Needed: the outward half of a toy robot's upper arm, 400,000 a year, half of them for each side of the body. Datum: x 0 on the seam, outward positive; y 0 mid-arm; z 0 on the shoulder's lift axis.

- Inner half: meets it at x 0. It has a 5.2 mm socket, 1 mm deep, at z -21.8, for a 2.3 x 8 mm thread-forming screw from its side.
- Shoulder knuckle: 10 mm deep in y. Its neck is 8.8 mm wide from z -14.0 to -15.95, and 12 mm wide above and below. Hold it fast.
- Forearm: turns 0 to 80° about z -34 on a 5.1 mm trunnion, with an 8 mm shoulder at x 4. Its slot is 4.25 mm deep from the seam, 8.35 mm in radius. Beyond the slot stands its round hub, 8 mm in radius, out to x 11.2. Its stop faces arrive 35° above horizontal, behind when straight and ahead when bent.
- A 5 x 1.5 mm O-ring on the trunnion must give friction.
- A 15 N pull, 53 mm below the elbow, loads the straight stop.
- Section: within 24 x 24 mm.

Both stops lie at 35° and the knuckle is symmetrical, so I make the half the same in front and behind. Turned round, it fits the other arm, and one ABS moulding covers all 400,000.

The top wall is 1.8 mm thick and notched to 4.45 mm from the seam. It enters the knuckle's groove, and the 12 mm head below cannot pull through.

At the elbow a tongue of 8 mm radius, 4 mm thick, fills the forearm's slot. Outside it a round recess clears the forearm's hub by at least 0.3 mm. Its bore is 5.35 mm, and a spot face at x 3.85 leaves the trunnion's shoulder 0.15 mm of play. A pocket 7.5 mm wide and 1.9 mm deep takes the O-ring. It leaves about 1.2 mm round the trunnion for a 1.5 mm cord, and that squeeze holds the pose. The pocket's lead-in is only 0.1 mm, as the round cord helps itself in. A lead-in of 0.25 mm would open to 8 mm at the spot face, as wide as the trunnion's shoulder, which would then land on an edge. This one opens to 7.7 mm, and leaves the shoulder a flat 0.15 mm wide to bear on.

The 0.8 N m from the pull meets closed, sloping end walls, not open edges. The screw's boss reaches 1 mm past the seam into its socket. That and the knuckle, which sits in a notch in each half, line up the halves; the round boss alone would let them turn.

CAD program (CadQuery, mm):

```python
"""Upper arm outer."""

import math
import cadquery as cq

WALL = 1.8
DRAFT, FINE_DRAFT, CORE_DRAFT, SKIN_DRAFT = 1.0, 0.7, 0.55, 2.0  # on walls, on bosses and ribs, in bores, at the seams of the skin
PILOT_D = 1.9
BOSS_D = 5.0
SPIGOT = 1.0
PIVOT_BORE, PIVOT_BOSS_D, PIVOT_PLAY = 5.35, 8, 0.15  # arm pivots
RING_GAP = 1.25
RING_ROOM = 1.9
ELBOW = (0, -34)  # from the lift axis
KNUCKLE_Y = 5
KNUCKLE_WAIST = 4.4
SLEEVE = [(-36, -9.8, 9.8, 9.4, 3, 3), (-24, -10, 10, 10, 3, 3), (-14, -10.4, 10.4, 10.5, 3, 3)]
SLEEVE_ENDS, SLEEVE_SCREW = (None, (1.8, 1.2, 1.2, 1.2)), (0, -21.8)
ELBOW_R = 8
ELBOW_TONGUE = 4
ELBOW_STOP = 35

# The half parts on x = 0: a point is (y, z) and a height runs along x.
FRONT = cq.Workplane("YZ").rect(200, 200).extrude(100)


def slope(degrees):
    return math.tan(math.radians(degrees))


def drafted(d, depth):
    """The radius of a bore at a depth from its mouth."""
    return d / 2 - abs(depth) * slope(CORE_DRAFT)


def polar(centre, radius, degrees):
    return centre[0] + radius * math.cos(math.radians(degrees)), centre[1] + radius * math.sin(math.radians(degrees))


def rect(u0, u1, v0, v1):
    return [(u0, v0), (u1, v0), (u1, v1), (u0, v1)]


def outline(points, height, grow=0.0):
    """A closed wire through points, grown all round."""
    flat = [cq.Vector(*p) for p in points]
    turn = math.copysign(1, sum(a.cross(b).z for a, b in zip(flat, flat[1:] + flat[:1])))
    corners = []
    for a, p, b in zip(flat[-1:] + flat[:-1], flat, flat[1:] + flat[:1]):
        u, v = (p - a).normalized(), (b - p).normalized()
        half = u.getAngle(v) / 2
        tip = p + cq.Vector(u.y + v.y, -u.x - v.x).normalized() * (turn * grow / math.cos(half))
        corners.append(cq.Vector(height, tip.x, tip.y))
    return cq.Wire.makePolygon(corners, close=True)


def block(points, start, end, grow=0.0, draft=DRAFT):
    """An outline drawn from one height to another, narrowing on its way by the draft (widening, if that is negative)."""
    return cq.Solid.makeLoft([outline(points, start, grow), outline(points, end, grow - abs(end - start) * slope(draft))], True)


def turning(at, profile):
    """A profile of (radius, height), revolved about the height's axis through a point."""
    plane = cq.Plane(origin=(0, *at), xDir=(0, 0.6, 0.8), normal=(0, 0.8, -0.6))
    return cq.Workplane(plane).polyline(profile).close().revolve(360, (0, 0, 0), (0, 1, 0))


def post(at, d, start, end, draft=DRAFT):
    """A round post of diameter d at its start, narrowing toward its end by the draft."""
    return turning(at, [(0, start), (d / 2, start), (d / 2 - abs(end - start) * slope(draft), end), (0, end)])


def running(values):
    """The running totals of values, from 0."""
    totals = [0]
    for value in values:
        totals.append(totals[-1] + value)
    return totals


def blend(rows, place):
    """The row at any place, on curves that pass through the given rows and never overshoot them."""
    rates = [[(v - u) / (b[0] - a[0]) for u, v in zip(a, b)] for a, b in zip(rows, rows[1:])]
    slopes = [rates[0], *([2 * p * q / (p + q) if p * q > 0 else 0 for p, q in zip(a, b)] for a, b in zip(rates, rates[1:])), rates[-1]]
    k = min(max(sum(r[0] <= place for r in rows) - 1, 0), len(rows) - 2)
    h = rows[k + 1][0] - rows[k][0]
    t = min(max((place - rows[k][0]) / h, 0), 1)
    return [(1 + 2 * t) * (1 - t) ** 2 * a + t * (1 - t) ** 2 * h * p + t * t * (3 - 2 * t) * b + t * t * (t - 1) * h * q for a, b, p, q in zip(rows[k], rows[k + 1], slopes[k], slopes[k + 1])]


def stations(rows, ends, inset):
    """Rows for a loft: set in by inset, rounded at the ends, and closer together where the outline turns."""
    first, last = (rows[k][0] + way * (inset if ends[k] else -inset) for k, way in ((0, 1), (-1, -1)))
    fine = []
    for k in range(241):
        place = first + (last - first) * (1 - math.cos(math.pi * k / 240)) / 2
        row, before, after = (blend(rows, place + d) for d in (0, -1, 1))
        shrink = [inset * math.hypot(1, (after[i] - before[i]) / (after[0] - before[0] or 1)) for i in (1, 2, 3)]
        for end, gone in zip(ends, (place - first, last - place)):
            if end and gone < (length := max(end[0] - inset, 0.6)):
                fall = 1 - math.sqrt(1 - (0.99 * (1 - gone / length)) ** 2)
                shrink = [s + max(e - inset, 0.15) * fall / 0.86 for s, e in zip(shrink, end[1:])]
        fine.append((place, row[1] + shrink[0], row[2] - shrink[1], row[3] - shrink[2], *row[4:]))
    steps = [max(math.hypot(b[0] - a[0], b[i] - a[i]) for i in (1, 2, 3)) for a, b in zip(fine, fine[1:])]
    angles = [[math.atan2(b[i] - a[i], b[0] - a[0]) for i in (1, 2, 3)] for a, b in zip(fine, fine[1:])]
    turns = [0, *(max(abs(q - p) for p, q in zip(a, b)) for a, b in zip(angles, angles[1:]))]
    places = running(steps)
    gaps = [min(6, 0.3 * s / max(t, 1e-9)) for s, t in zip(steps, turns)]
    gaps = [min(max(g, 0.4) + 0.35 * abs(p - q) for g, q in zip(gaps, places)) for p in places[:-1]]
    run = running(s / g for s, g in zip(steps, gaps))
    count, out = max(round(1.6 * run[-1]), 36), []
    for k in range(count + 1):
        here = run[-1] * k / count
        i = min(sum(r <= here for r in run), 240)
        out.append([p + (q - p) * (here - run[i - 1]) / (run[i] - run[i - 1]) for p, q in zip(fine[i - 1], fine[i])])
    return out


def skin(rows, ends=(None, None), inset=0.0):
    """Half of a sculpted body, lofted through rows along z. It leans in from the parting all round, for draft."""
    rows, lean, past, wires = stations(rows, ends, inset), slope(SKIN_DRAFT), 0.3, []
    middle, reach = (rows[0][0] + rows[-1][0]) / 2, (rows[-1][0] - rows[0][0]) / 2
    for place, low, high, height, *fullness in rows:
        def point(across, up):
            return cq.Vector(up, across, place - lean * up * 0.6 * (place - middle) / reach)

        crest, edges = (low + high) / 2, []
        for edge, n in zip((low, high), fullness):
            f = (8 * 2 ** (-1 / n) - 4) / 3
            side = edge + math.copysign(min(lean * height, 0.3 * abs(crest - edge)), crest - edge)
            edges.append(cq.Edge.makeBezier([point(edge, -past), point(edge + (side - edge) * f, height * f), point(crest + (side - crest) * f, height), point(crest, height)]))
        wires.append(cq.Wire.assembleEdges([*edges, cq.Edge.makeLine(point(low, -past), point(high, -past))]))
    return cq.Workplane(obj=cq.Solid.makeLoft(wires)).intersect(FRONT)


def tube(at, d, bore, start, end=32):
    """A hollow boss that stands from a wall, with its tip at start and a lead-in there."""
    way, lead = math.copysign(1, end - start), min(0.3, (d - bore) / 5)
    return turning(at, [(bore / 2, start + way * lead), (bore / 2 + lead, start), (d / 2, start), (d / 2 + abs(end - start) * slope(FINE_DRAFT), end), (drafted(bore, end - start), end)])


def pilot_boss(at):
    """The boss that a screw cuts its thread in. Its tip enters the other half."""
    return tube(at, BOSS_D, PILOT_D, -SPIGOT)


def ring_pocket(at, shaft_d, face):
    """The room for an O-ring round a shaft, sunk in a face, with a lead-in."""
    r, lead = shaft_d / 2 + RING_GAP, 0.1  # small, so that the trunnion's shoulder keeps a flat to bear on
    return turning(at, [(0, face - RING_ROOM), (r, face - RING_ROOM), (r, face - lead), (r + lead, face), (r + lead, face + 0.5), (0, face + 0.5)])


def sleeve_body(w=0.0):
    return (
        skin(SLEEVE, SLEEVE_ENDS, w)
        .cut(block([polar(ELBOW, 30, ELBOW_STOP), ELBOW, polar(ELBOW, 30, 180 - ELBOW_STOP), (-25, -60), (25, -60)], -0.1, 15, w, draft=-FINE_DRAFT))
        .union(post(ELBOW, 2 * (ELBOW_R - w), 0, ELBOW_TONGUE + 1))
        .cut(post(ELBOW, 2 * (ELBOW_R + 0.3 + w), ELBOW_TONGUE - w, 15, -DRAFT))
    )


def knuckle_notch():
    top = SLEEVE[-1][0]
    return block(rect(-KNUCKLE_Y - 0.1, KNUCKLE_Y + 0.1, top - WALL - 1, top + 1), -0.1, KNUCKLE_WAIST + 0.05, draft=FINE_DRAFT)


def elbow_bore():
    """With a spot face for the forearm's boss."""
    r, face, spot_r = PIVOT_BORE / 2, ELBOW_TONGUE - PIVOT_PLAY, PIVOT_BOSS_D / 2 + 0.6
    return turning(ELBOW, [(0, -0.1), (r, -0.1), (r + 0.05, face), (spot_r, face), (spot_r, face + 0.5), (0, face + 0.5)])


def sleeve_half(boss):
    """The outer body less its room, in which the bosses stand; the screw's boss reaches across the parting."""
    room = sleeve_body(WALL).cut(boss).cut(post(ELBOW, PIVOT_BOSS_D + 2, -0.1, 5, -DRAFT))
    tip = boss.cut(FRONT)
    return sleeve_body().cut(room).union(tip).cut(knuckle_notch()).cut(elbow_bore())


def make_upper_arm_outer():
    """The same in front and behind, so that it serves both arms."""
    return sleeve_half(pilot_boss(SLEEVE_SCREW)).cut(ring_pocket(ELBOW, BOSS_D, ELBOW_TONGUE - PIVOT_PLAY))


result = make_upper_arm_outer()
```
